Two AA cells lie side by side in a toy's battery box, and one piece must join them in series at the rear. The datum is the seam plane, midway between the cells. The cells' axes lie in that plane, 8.5 mm to either side.

One cell shows its plus end. The other shows its minus end, where the terminal may be only 7 mm across and recessed 0.5 mm. Springs at the far end press each cell on with 2 to 5.7 N. The cells are pushed in from below and slide up across the piece.

It goes into the shell from below and must stay there with the door open. On the middle line the shell has a plastic post, 1.8 mm thick, with a slot in it up to 4 mm above the seam; the roof is at 7.9 mm. Also above the seam, two ribs of the shell stand behind the piece at each cell, 2.9 mm to either side of the cell's axis and 0.1 mm clear of the sheet. They take the springs' push. Below the seam, a round screw tube of 6.1 mm fills the middle. The current is 0.2 A, or 0.8 A at worst. We need 30,000 a year.

A recessed minus terminal rules out a flat plate. Each cell therefore stands on an embossed dome, 0.7 mm high and 3 mm across its top, which reaches 0.5 mm deep with some to spare.

The domes sit on two pads, 7 mm wide. Below the seam the pads are 10 mm apart, which clears the screw tube. Each pad's lower edge leans back 30 degrees, so a cell coming up from below slides on instead of catching.

A band joins the pads above the seam. At the post it is only 3 mm high, from 1 to 4 mm, and sits in the slot. Above that, a notch straddles the post, and a barb on each side bites 0.2 mm into the plastic, so no screw is needed. The post only locates the piece; the shell's ribs behind the pads carry the cells. Without them, 5.7 N on a lever of 7.6 mm would put about 960 MPa in the 3 mm band and fold it.

Brass C260, 0.3 mm thick, conducts well and takes the embossing. Even if the narrowest section, 0.9 mm², ran the whole 17 mm between the cells, the resistance would be about 1 milliohm, so 0.8 A loses 1 mV. Nickel plating keeps the contact faces clean. A die embosses and blanks the piece before the lead-ins are bent.

The part in build123d (millimetres):

```python
"""Bridge contact. The cells stand on domes toward -z; each pad's free edge leans back as a lead-in.

x runs across from midway between the cells, y up from the seam, and z back from the sheet's front face.
"""

from math import cos, radians, sin
from build123d import *

BOX_HALF = 17.2
BOX_R = 9.2
BOX_WALL = 1.3
BOX_INNER = BOX_R - BOX_WALL
CELL_Y = 8.5
DOME_D, DOME_H = 3, 0.7  # reaches a minus terminal that is recessed 0.5
BRIDGE_SHEET = 0.3
BRIDGE_PAD = 7
RAMP_START, RAMP_R, RAMP_L, RAMP_ANGLE = 3.2, 0.5, 2.2, 30  # each pad's lead-in for the cell
POST_HALF, POST_SLOT = 0.9, 4
BARB, BARB_L = 0.2, 1.2
FROM_TOP = (Align.CENTER, Align.CENTER, Align.MAX)
SIDES = (-1, 1)


def walk(runs, start=(0, 0), heading=0, upto=None):
    """Point and heading reached along a path of straights and arcs, at its end or after upto."""
    x, y = start
    left = sum(length for length, _ in runs) if upto is None else upto
    for length, turn in runs:
        step = max(min(length, left), 0)
        swing = turn * step / length
        chord = 2 * step / radians(swing) * sin(radians(swing) / 2) if swing else step
        x, y = x + chord * cos(radians(heading + swing / 2)), y + chord * sin(radians(heading + swing / 2))
        heading, left = heading + swing, left - step
    return (x, y), heading


def ribbon(runs, thickness, start=(0, 0), heading=0):
    """Side view of a bent strip whose middle follows the runs."""

    def edge(s, side):
        (x, y), h = walk(runs, start, heading, s)
        return x - side * thickness / 2 * sin(radians(h)), y + side * thickness / 2 * cos(radians(h))

    with BuildSketch() as section:
        with BuildLine():
            s = 0
            for length, turn in runs:
                for side in SIDES:
                    if turn:
                        ThreePointArc(edge(s, side), edge(s + length / 2, side), edge(s + length, side))
                    else:
                        Line(edge(s, side), edge(s + length, side))
                s += length
            Line(edge(0, -1), edge(0, 1))
            Line(edge(s, -1), edge(s, 1))
        make_face()
    return section.sketch


def bridge_corners(low):
    """Two pads for the cells' ends, down to low, joined above the door's screw, and a barbed notch that straddles the post: place across, height and radius. The code names the first two y and z, but they are drawn as x and y."""
    inner, outer = CELL_Y - BRIDGE_PAD / 2, CELL_Y + BRIDGE_PAD / 2
    notch, barb = POST_HALF + 0.15, POST_SLOT + 1.2
    half = [(inner, 1, 1), (inner, low, 0), (outer, low, 0), (outer, 4, 1), (BOX_HALF - BOX_R, BOX_INNER - 0.2, 1), (notch, BOX_INNER - 0.2, 0.4),
            (notch, barb + BARB_L, 0), (POST_HALF - BARB, barb, 0), (notch, barb, 0), (notch, POST_SLOT, 0.2)]
    return [*half, *((-y, z, r) for y, z, r in half[::-1])]


corners = bridge_corners(-RAMP_START)
pads = [(side * CELL_Y, 0) for side in SIDES]
ramp = [(radians(RAMP_ANGLE) * (RAMP_R + BRIDGE_SHEET / 2), -RAMP_ANGLE), (RAMP_L, 0)]
with BuildPart() as part:
    with BuildSketch() as blank:
        Polygon(*((y, z) for y, z, _ in corners), align=None)
        for y, z, r in corners:
            if r:
                fillet(blank.vertices().sort_by_distance((y, z))[0], r)
    extrude(amount=BRIDGE_SHEET)
    for y, _ in pads:
        with BuildSketch(Plane.YZ.offset(y)):
            add(ribbon(ramp, BRIDGE_SHEET, (-RAMP_START, BRIDGE_SHEET / 2), 180))
        extrude(amount=BRIDGE_PAD / 2, both=True)
    for z, mode in ((0, Mode.ADD), (BRIDGE_SHEET, Mode.SUBTRACT)):
        with Locations([(*pad, z) for pad in pads]):
            Cone(DOME_D / 2, DOME_D / 2 + DOME_H, DOME_H, align=FROM_TOP, mode=mode)

result = part.part
```
